One end of a shock absorber is held in the fork of a robot's swing arm. This pin joins them.

- The fork's two cheeks are 5 mm thick, with inner faces 39 mm either side of the middle and 12 mm holes. The fork is welded, so the holes may be a little out of line.
- The shock's eye, 24 mm wide, sits in the middle on plastic sleeves with 12 mm bores. The track's lugs pass close above, so the sleeves cannot grow.
- The eye swings a few degrees at each bump.
- Worst load: about 8 kN from the eye, when the shock bottoms after a drop from a kerb with full payload. This figure is an estimate.
- A cover's edge passes 50 mm from the middle; nothing may reach it, fasteners included.
- The pin must come out with hand tools.
- Wet and gritty. 400 a year.

With the sleeves fixed at 12 mm, strength has to come from the steel and not from size.

The eye spreads 8 kN over 24 mm, between cheeks 83 mm apart at mid-thickness. The bending moment is 4,000 x 41.5 - 8,000 x 24 / 8 = 142 N m. In an 11.75 mm pin that is about 890 MPa, which would fold mild or free-cutting steel. So it is 42CrMo4, quenched and tempered to 34 HRC, which yields at roughly 900 MPa. The margin is thin, and a drop test has to confirm the load.

The 0.25 mm of play lets the pin pass through welded holes that are slightly out of line.

It is a plain turned bar, 88 mm long, flush with the cheeks' outer faces. An M8 thread, 18 mm deep in each end, takes a low-headed screw and leaves the middle solid.

The model, in build123d:

```python
"""Ear pin."""

from build123d import *

LEFT, RIGHT = SIDES = (1, -1)
LEAD_IN = 0.5
PLATE = 5
BOGIE_THREAD = 18
PIN_PLAY = 0.1
SPIGOT_L = PLATE - 0.5
EAR_PIN_D = 12
EAR_PIN_PLAY = 0.25
CHEEK_V = 39


def stepped(*steps):
    """The half section of a round piece from (diameter, z from, z to) steps, with a lead-in on each outside corner."""
    line = [(0, steps[0][1])]
    for k, (d, a, b) in enumerate(steps):
        line += [(d / 2 - LEAD_IN, a), (d / 2, a + LEAD_IN)] if k == 0 or steps[k - 1][0] < d - 2 * LEAD_IN else [(d / 2, a)]
        line += [(d / 2, b - LEAD_IN), (d / 2 - LEAD_IN, b)] if k == len(steps) - 1 or steps[k + 1][0] < d - 2 * LEAD_IN else [(d / 2, b)]
    return outline(line + [(0, steps[-1][2])], plane=Plane.XZ)


def outline(points, radius=0, plane=Plane.XY):
    """A closed outline with rounded corners."""
    area = sum(a[0] * b[1] - a[1] * b[0] for a, b in zip(points, points[1:] + points[:1]))
    with BuildSketch(plane) as sketch:
        Polygon(*(points if area > 0 else points[::-1]), align=None)
        if radius:
            fillet(sketch.vertices(), radius)
    return sketch.sketch


def drilled(d, at, way, depth):
    """A hole of full diameter to depth, from the point at along way."""
    return Solid.make_cylinder(d / 2, depth, Plane(at, z_dir=way))


d = EAR_PIN_D - EAR_PIN_PLAY
half = CHEEK_V + PLATE
thread = 8
depth = BOGIE_THREAD
spigot = 0

end = half + (SPIGOT_L if spigot else 0)
steps = [(spigot - PIN_PLAY, -end, -half), (d, -half, half), (spigot - PIN_PLAY, half, end)] if spigot else [(d, -half, half)]
with BuildPart() as part:
    revolve(stepped(*steps), Axis.Z)
    for s in SIDES:
        add(drilled(thread, (0, 0, s * end), (0, 0, -s), depth), mode=Mode.SUBTRACT)

result = part.part
```
